The carriage links guide, motor and tooling in a covered linear stage; 500 a year. Datum: carriage mid-length, stage mid-width, machine face (mm).

- Tooling, z=84: M6 x=0/±95, y=±96.
- Cover between, 170 wide, underside z=79.
- Four blocks, 34 wide, tops z=65, centres (±71.5,±78), M4 26x26.
- Coil, top z=63, pulls down 2.8 kN over a 0.8 gap: M5 x=−71.6/−27.9/15.9/59.6, y=−41/3; 5 mm dowels (−71.6,−9), (59.6,−29).
- Its plug block rises to z=74 at x=70–87, y=20–45; plug and cable clamp (x=13–31, y=29–58) need finger access from above.
- Stop dog 44x12: M6 (−41/−15,53.5); 4.5 kN along x at z=38.
- M3 from above: (18/26,65.5), (98,−26.5/2.5). Earth M4 below: (98,54).
- Far side: M4 x=−29/−11, z=72; x=25/67, z=68.
- Ends: M3 y=±78.5/±88, z=71; y=±101, z=69.5.

A flat cable rolls along the underside.

The tool face must stand above the cover while the motor hangs below it. That gives a constant section: a web from z 63 to 77 under the cover, with a 24 mm strip rising to 84 on each side. It is extruded in 6063-T6, 220 long, and block seats and coil face are milled in one set-up to hold the gap.

The web is 14 thick. With the window's length left out, 2.8 kN over the 156 between the rails bows it about 0.10 mm.

A 2 mm shoulder locates the near blocks. The far one has 0.3 play. Screw heads are sunk to the web's surface or below, so they pass under the cover.

The 86 x 42 window gives fingers room for plug and clamp. Its lower rim and the carriage's end edges are rounded to R1.5 for the cable. The stop dog sits in a pocket 3 deep, whose ends take the blow. The strips are skimmed after anodising, and the earth seat is cut bare.

The model, in build123d:

```python
"""Carriage."""

import math
from build123d import *

COARSE = {3: 0.5, 4: 0.7, 5: 0.8, 6: 1.0}  # ISO 261 pitches
CLEAR = {3: 3.4, 4: 4.5, 5: 5.5, 6: 6.6, 8: 9.0}  # ISO 273 medium clearance holes
COUNTERBORE = {3: 6.5, 4: 8.0, 5: 9.5, 6: 11.0, 8: 15.0}  # for ISO 4762 heads
RUNOUT = 3  # pitches drilled beyond a blind thread
LEAD = 0.3  # lead-in chamfer of holes
DOWEL_IN = 7
DOWEL_PRESS = 4.98
REAM_STOCK, REAM_RUNOUT = 0.2, 0.6  # a reamer's pilot hole is so much narrower and deeper
SEAT_PLAY, SEAT_R = 0.2, 3.2  # of the pockets that locate a piece, and their inside corners
EARTH_D, EARTH_SINK = 10, 0.3  # bare seats of the earth screws, spot-faced after anodising
BASE_L, WIDTH = 600, 220
SEAT_Z = 41
FLOAT = 0.3
RAIL_Y = 78
BLOCK_W = 34
BLOCK_H = 24
BLOCK_X = 71.5
BLOCK_HOLES = 26
BLOCK_Z = SEAT_Z + BLOCK_H
PLATE_T = 15
COVER_L = BASE_L + 2 * PLATE_T
CARRIAGE_L, TOP_Z, STRIP_W, LIP_Z = 220, 84, 24, 64
WEB_Z, BELLY_Z, WEB_FILLET = 77, 63, 1  # top and underside of the web under the cover
CABLE_EDGE = 1.5  # radius of the edges that the flat cable runs over
STRIP_Y = WIDTH / 2 - STRIP_W
DATUM_Y = RAIL_Y - BLOCK_W / 2  # the near blocks lie against this shoulder
LIP_Y = RAIL_Y + BLOCK_W / 2 + 1
TOOL_X, TOOL_Y, TOOL_THREAD = 95, 96, 12  # M6, for the user's tooling plate
BLOCK_SCREW_Z, COIL_SCREW_Z = 72, 69.5  # floors of the counterbores
SERVICE_SCREW_Z = 72  # floor of the counterbores for clamp seat and Hall holder
WINDOW_AT, WINDOW_SIZE, WINDOW_R = (47, 37), (86, 42), 9  # two fingers reach the motor plug and the cable clamp through it
LOCK_Y, LOCK_Z = 101, 69.5  # M3, for the shipping lock
STRIP_SCREW_Y, STRIP_SCREW_Z = (78.5, 88), 71
STROKE, OVERRUN, BUFFER_STROKE = 330, 2, 12  # the dog meets a buffer so far beyond the stroke
TRAVEL = STROKE / 2 + OVERRUN + BUFFER_STROKE  # from the middle to where a buffer is fully in
BUFFER_BODY = 80
BUTTON_L = 6
DOG_L = 44
DOG_Y = (47.5, 59.5)
DOG_Z = (32.5, 66)
DOG_SCREW_X = 13
DOG_SCREW_Z = 71
DIAL_X = TRAVEL + DOG_L / 2 + BUTTON_L + BUFFER_BODY  # from the dog at mid-stroke
DOG_X = DIAL_X - COVER_L / 2  # which brings the setting dial of the front buffer flush with the stage's end plate
POLE = 12.5
MOTOR_Y = -19  # off centre, which leaves a cable channel along the far rail
COIL_X = -6
TEETH = 12
SLOT_PITCH = 14 * POLE / TEETH
BAR_SCREW_Y = 22
BAR_DOWEL_Y = 10
HALL_X = 98
HALL_Y = -12
HALL_SCREW_Y = 14.5
HEAD_X = -20
HEAD_SCREW_X = 9
BRACKET_SCREW_Z = 72
BAND_Y = 37.5
CLAMP_SCREW_X = 4
CLAMP_X = 22  # the loop's two clamps stand one over the other at mid-stroke
SHELF_SCREW_Y = 28
CARRIAGE_EARTH = (98, 54)
MANIFOLD_SCREW_XS = (25, 67)
MANIFOLD_SCREW_Z = 68
SIDES = (-1, 1)
DOG_PATTERN = [(e * DOG_SCREW_X, sum(DOG_Y) / 2) for e in SIDES]
DOG_SPOTS = [(DOG_X + x, y) for x, y in DOG_PATTERN]
BLOCK_PLACES = [(e * BLOCK_X, s * RAIL_Y) for s in SIDES for e in SIDES]
BLOCK_PATTERN = [(e * BLOCK_HOLES / 2, s * BLOCK_HOLES / 2) for e in SIDES for s in SIDES]
BLOCK_SPOTS = [(x + u, y + v) for x, y in BLOCK_PLACES for u, v in BLOCK_PATTERN]
STRIP_BORES = [p for p in BLOCK_SPOTS if abs(p[1]) > STRIP_Y]
WEB_BORES = [p for p in BLOCK_SPOTS if abs(p[1]) < STRIP_Y]
TOOL_SPOTS = [(k * TOOL_X, s * TOOL_Y) for s in SIDES for k in (-1, 0, 1)]
TOOTH_XS = [(k - (TEETH - 1) / 2) * SLOT_PITCH for k in range(TEETH)]
BAR_XS = TOOTH_XS[1::3]
COIL_SPOTS = [(COIL_X + x, MOTOR_Y + s * BAR_SCREW_Y) for x in BAR_XS for s in SIDES]
COIL_DOWELS = [(COIL_X + BAR_XS[0], MOTOR_Y + BAR_DOWEL_Y), (COIL_X + BAR_XS[-1], MOTOR_Y - BAR_DOWEL_Y)]  # both pressed into reamed holes here; the coil has a hole for the first and a slot for the second
HOLDER_SPOTS = [(0, s * HALL_SCREW_Y) for s in SIDES]
HALL_SPOTS = [(HALL_X + x, HALL_Y + y) for x, y in HOLDER_SPOTS]
SHELF_PATTERN = [(e * CLAMP_SCREW_X, SHELF_SCREW_Y) for e in SIDES]
SHELF_SPOTS = [(CLAMP_X + x, BAND_Y + y) for x, y in SHELF_PATTERN]
END_STRIP_SPOTS = [(s * y, STRIP_SCREW_Z) for s in SIDES for y in STRIP_SCREW_Y]
LOCK_SPOTS = [(s * LOCK_Y, LOCK_Z) for s in SIDES]
MANIFOLD_SPOTS = [(x, MANIFOLD_SCREW_Z) for x in MANIFOLD_SCREW_XS]
BRACKET_SPOTS = [(e * HEAD_SCREW_X, BRACKET_SCREW_Z) for e in SIDES]
ENCODER_SPOTS = [(HEAD_X + x, z) for x, z in BRACKET_SPOTS]
DOG_POCKET = ((DOG_X, sum(DOG_Y) / 2), (DOG_L + SEAT_PLAY, DOG_Y[1] - DOG_Y[0] + 2 * SEAT_R))
SMALL_THREAD = 8
SIDE_THREAD = 8.5
DOWN = (Align.CENTER, Align.CENTER, Align.MAX)


def on(face, level, spots):
    """A place for each spot on the face that looks along face ("+X" to "-Z") and lies at level."""
    k = "XYZ".index(face[1])
    out = [0, 0, 0]
    out[k] = int(face[0] + "1")
    return [Location(Plane(origin=(*p[:k], level, *p[k:]), z_dir=out, x_dir=(0, 1, 0) if k == 0 else (1, 0, 0))) for p in spots]


def bored(places, *steps, lead=LEAD):
    """A stepped hole at each place: (diameter, depth) from the widest on, with a lead-in."""
    with Locations(*places):
        for d, depth in steps:
            Cylinder(d / 2, depth, align=DOWN, mode=Mode.SUBTRACT)
        if lead:
            Cone(steps[0][0] / 2, steps[0][0] / 2 + lead, lead, align=DOWN, mode=Mode.SUBTRACT)


def tapped(places, d, depth):
    """A blind metric thread at each place, with its core hole."""
    bored(places, (d, depth), (d - COARSE[d], depth + RUNOUT * COARSE[d]))


def reamed(places, d):
    """A blind dowel hole at each place, with its pilot hole."""
    bored(places, (d, DOWEL_IN), (round(d, 1) - REAM_STOCK, DOWEL_IN + REAM_RUNOUT))


def pocketed(face, level, pockets, radius, depth):
    """A pocket with round corners for each (middle, size) on that face."""
    for middle, size in pockets:
        with BuildSketch(mode=Mode.PRIVATE) as pocket:
            RectangleRounded(*size, radius)
        extrude(on(face, level, [middle])[0] * pocket.sketch, amount=-depth, mode=Mode.SUBTRACT)


def outline(corners):
    """A face through the corners: (u, v), or (u, v, radius) where it is rounded."""
    with BuildSketch(mode=Mode.PRIVATE) as sketch:
        with BuildLine():
            Polyline([c[:2] for c in corners], close=True)
        make_face()
        for radius in {c[2] for c in corners if len(c) > 2}:
            spots = [c[:2] for c in corners if c[2:] == (radius,)]
            fillet([v for v in sketch.vertices() if any(math.dist((v.X, v.Y), p) < 1e-6 for p in spots)], radius)
    return sketch.sketch


def mirrored(corners):
    """The other half of an outline that is symmetric about u = 0."""
    return [(-c[0], *c[1:]) for c in reversed(corners)]


def carriage_section(stock=0):
    """The carriage across Y and Z; with stock, the extrusion that it is milled from."""
    def half(datum):
        return [(datum + stock, BELLY_Z - stock), (datum + stock, BLOCK_Z - stock), (LIP_Y, BLOCK_Z - stock), (LIP_Y, LIP_Z - stock),
                (WIDTH / 2, LIP_Z - stock), (WIDTH / 2, TOP_Z + stock), (STRIP_Y, TOP_Z + stock), (STRIP_Y, WEB_Z, WEB_FILLET)]
    return half(DATUM_Y - FLOAT) + mirrored(half(DATUM_Y))


with BuildPart() as carriage:
    with BuildSketch(Plane.YZ):
        add(outline(carriage_section()))
    extrude(amount=CARRIAGE_L / 2, both=True)
    fillet(carriage.edges().filter_by(Axis.Y).group_by(Axis.Z)[0], CABLE_EDGE)
    tapped(on("+Z", TOP_Z, TOOL_SPOTS), 6, TOOL_THREAD)
    for z, spots in ((TOP_Z, STRIP_BORES), (WEB_Z, WEB_BORES)):
        bored(on("+Z", z, spots), (COUNTERBORE[4], z - BLOCK_SCREW_Z), (CLEAR[4], z - BLOCK_Z))
    bored(on("+Z", WEB_Z, COIL_SPOTS), (COUNTERBORE[5], WEB_Z - COIL_SCREW_Z), (CLEAR[5], WEB_Z - BELLY_Z))
    reamed(on("-Z", BELLY_Z, COIL_DOWELS), DOWEL_PRESS)
    bored(on("+Z", WEB_Z, HALL_SPOTS + SHELF_SPOTS), (COUNTERBORE[3], WEB_Z - SERVICE_SCREW_Z), (CLEAR[3], WEB_Z - BELLY_Z))
    pocketed("+Z", WEB_Z, [(WINDOW_AT, WINDOW_SIZE)], WINDOW_R, WEB_Z - BELLY_Z)
    belly = carriage.faces().filter_by(Plane.XY).sort_by(Axis.Z)[0]
    fillet(belly.inner_wires().sort_by(SortBy.LENGTH)[-1].edges(), CABLE_EDGE)  # the window's rim
    pocketed("-Z", BELLY_Z, [DOG_POCKET], SEAT_R, DOG_Z[1] - BELLY_Z)
    bored(on("+Z", WEB_Z, DOG_SPOTS), (COUNTERBORE[6], WEB_Z - DOG_SCREW_Z), (CLEAR[6], WEB_Z - DOG_Z[1]))
    bored(on("-Z", BELLY_Z, [CARRIAGE_EARTH]), (EARTH_D, EARTH_SINK), lead=0)
    tapped(on("-Z", BELLY_Z + EARTH_SINK, [CARRIAGE_EARTH]), 4, SIDE_THREAD)
    tapped(on("+Y", WIDTH / 2, ENCODER_SPOTS + MANIFOLD_SPOTS), 4, SIDE_THREAD)
    for face, x in (("-X", -CARRIAGE_L / 2), ("+X", CARRIAGE_L / 2)):
        tapped(on(face, x, END_STRIP_SPOTS + LOCK_SPOTS), 3, SMALL_THREAD)

result = carriage.part
```
